Two of these blocks face each other and carry the swinging foot of an actuator in a vacuum stage. Datum: the pivot axis, above the middle of the seat.

- Seat: flat aluminium, 18 mm below the axis, with M4 threads 18 mm each side and 3 mm dowels 7 mm each side, standing 5 mm proud.
- Bearing: needle type, 15 mm outside, 12 mm long, to be gripped without play. It must lift out upward.
- Its 20 mm thrust washer lies against the block's inner face, 34 mm from the actuator's centre.
- Separate cap: 28 mm wide, 10 mm thick, with M3 screws 11 mm each side of the axis. It is skimmed to its own block's gauged seat, so that it grips the bearing.
- Working load: 1.5 kN across the axis, up or down, and 1.6 kN along it, outward. Rare overload: 10.5 kN in the actuator, which may lean up to 35° toward either block. That is 5.25 kN across when it is upright, and 4.3 kN across with 6 kN along, outward, at full lean.
- 10⁻⁹ mbar, no trapped air. All screws are bored through, and the dowels have a vent flat.
- 120 a year.

A bearing that lifts out needs a seat split at the axis. I mill the block from 7075, 10 mm thick like its cap, with a heel low on its outer face. The seat is reamed as a whole 14.98 mm hole before the outline is cut through it, so the half bore stays round.

The foot spreads to 46 mm to bring the M4 screws outside the 28 mm neck, with 5.5 mm radii between. The push along the axis would tip a plain foot over its outer edge, 5 mm from the screws: 1600 × 18 / 5 = 5.8 kN, shared by two screws. Each M4 of class 80 yields at about 5 kN, so this would hold with the lift added.

The overload at full lean would not: 6000 × 18 / 5 = 21.6 kN, with 4.3 kN of lift, puts 13 kN on each screw. So a heel, 15 mm wide and 9 mm high, stands on the seat 6 mm further out. With it, 6000 × 18 / 11 = 9.8 kN and the same lift put 7.1 kN on each screw. That is still too much for class 80, so the screws are stainless M4x12 of class 12.9, which yield at about 9 kN. Their 7 mm of thread in the seat strips at about 10 kN in 6061-T6. The heel's root bears 9800 × 6 = 59 N m, which is 290 MPa, and 7075-T6 yields at about 500.

One dowel hole is round. The other is a slot 1.5 mm longer than wide, so it only sets the angle. A groove 2 mm wide and 0.5 mm deep vents each.

The part in OpenSCAD (millimetres):

```openscad
// Pillow block.

$fn = 96;

EPS = 0.01;
LEAD_IN = 0.4;
DOWEL_FLOAT = 1.5;  // the second dowel of a pair only clocks: its slot is so much longer than wide
DOWEL_VENT_W = 2;  // a groove in the joint face lets the air out of a dowel's blind holes
DOWEL_VENT_DEPTH = 0.5;
M3_PITCH = 0.5;
M4_CLEARANCE = 4.5;
NEEDLE_D = 15;
CHEEK_T = 10;
CHEEK_W = 28;
CAP_SCREW_X = 11;
CAP_THREAD = 7.5;
SEAT_NIP = 0.02;  // a seat is so much smaller than its bearing, with the cap tight on its block
PIVOT_H = 18;  // pivot axis above the flat seat
PILLOW_W = 46;
PILLOW_TOE = 3;
PILLOW_NECK = 4;
PILLOW_NECK_R = 5.5;
PILLOW_HEEL_W = 15;  // on the outer face (+y), against tipping; the M4 screws are of class 12.9
PILLOW_HEEL_L = 6;
PILLOW_HEEL_H = 9;
PILLOW_SCREW_X = 18;
PILLOW_SEAT_Z = -13;
PILLOW_NOTCH_W = 7.4;
PILLOW_DOWEL_X = 7;
PILLOW_DOWEL_D = 3;
PILLOW_DOWEL_DEPTH = 5.5;
SEAT_D = NEEDLE_D - SEAT_NIP;
SIDES = [-1, 1];

module drilled(d, depth) {
    translate([0, 0, -depth])
        cylinder(d = d, h = depth + EPS);
}

module lead_in(d) {
    translate([0, 0, -LEAD_IN])
        cylinder(r1 = d / 2, r2 = d / 2 + LEAD_IN + EPS, h = LEAD_IN + EPS);
}

// H7 with a lead-in; a blind one is drilled deeper than the reamer goes.
module reamed(d, depth, blind = false) {
    drilled(d, depth);
    lead_in(d);
    if (blind)
        drilled(d - 0.2, depth + 1);
}

module dowel_slot(d, depth) {
    hull()
        for (side = SIDES)
            translate([side * DOWEL_FLOAT / 2, 0, 0])
                drilled(d, depth);
}

// A blind thread, with three pitches of core hole under it.
module tapped(size, pitch, depth) {
    drilled(size, depth);
    drilled(size - pitch, depth + 3 * pitch);
}

// The half bore for a needle bearing, and the threads of its cap.
module bearing_seat() {
    rotate([-90, 0, 0])
        translate([0, 0, CHEEK_T / 2])
            reamed(SEAT_D, CHEEK_T + EPS);
    for (side = SIDES)
        translate([side * CAP_SCREW_X, 0, 0])
            tapped(3, M3_PITCH, CAP_THREAD);
}

// Flat seats for two screw heads in a sloping top, open to both ends.
module head_notches(x, z, width) {
    for (side = SIDES)
        hull()
            for (along = [0, 2 * width])
                translate([side * (x + along), 0, z])
                    cylinder(d = width, h = PIVOT_H);
}

module outline() {
    offset(r = -PILLOW_NECK_R)
        offset(delta = PILLOW_NECK_R)
            polygon([
                [PILLOW_W / 2, -PIVOT_H],
                [PILLOW_W / 2, PILLOW_TOE - PIVOT_H],
                [CHEEK_W / 2, -PILLOW_NECK],
                [CHEEK_W / 2, 0],
                [-CHEEK_W / 2, 0],
                [-CHEEK_W / 2, -PILLOW_NECK],
                [-PILLOW_W / 2, PILLOW_TOE - PIVOT_H],
                [-PILLOW_W / 2, -PIVOT_H]
            ]);
}

difference() {
    union() {
        rotate([90, 0, 0])
            linear_extrude(height = CHEEK_T, center = true)
                outline();
        translate([-PILLOW_HEEL_W / 2, 0, -PIVOT_H])
            cube([PILLOW_HEEL_W, CHEEK_T / 2 + PILLOW_HEEL_L, PILLOW_HEEL_H]);
    }

    bearing_seat();
    head_notches(PILLOW_SCREW_X, PILLOW_SEAT_Z, PILLOW_NOTCH_W);
    for (side = SIDES)
        translate([side * PILLOW_SCREW_X, 0, PILLOW_SEAT_Z])
            drilled(M4_CLEARANCE, PIVOT_H);

    translate([-PILLOW_DOWEL_X, 0, -PIVOT_H])
        rotate([180, 0, 0])
            reamed(PILLOW_DOWEL_D, PILLOW_DOWEL_DEPTH, blind = true);
    translate([PILLOW_DOWEL_X, 0, -PIVOT_H])
        rotate([180, 0, 0])
            dowel_slot(PILLOW_DOWEL_D, PILLOW_DOWEL_DEPTH);
    for (side = SIDES)
        translate([side * PILLOW_DOWEL_X - DOWEL_VENT_W / 2, -CHEEK_T, -PIVOT_H - EPS])
            cube([DOWEL_VENT_W, CHEEK_T, DOWEL_VENT_DEPTH + EPS]);
}
```
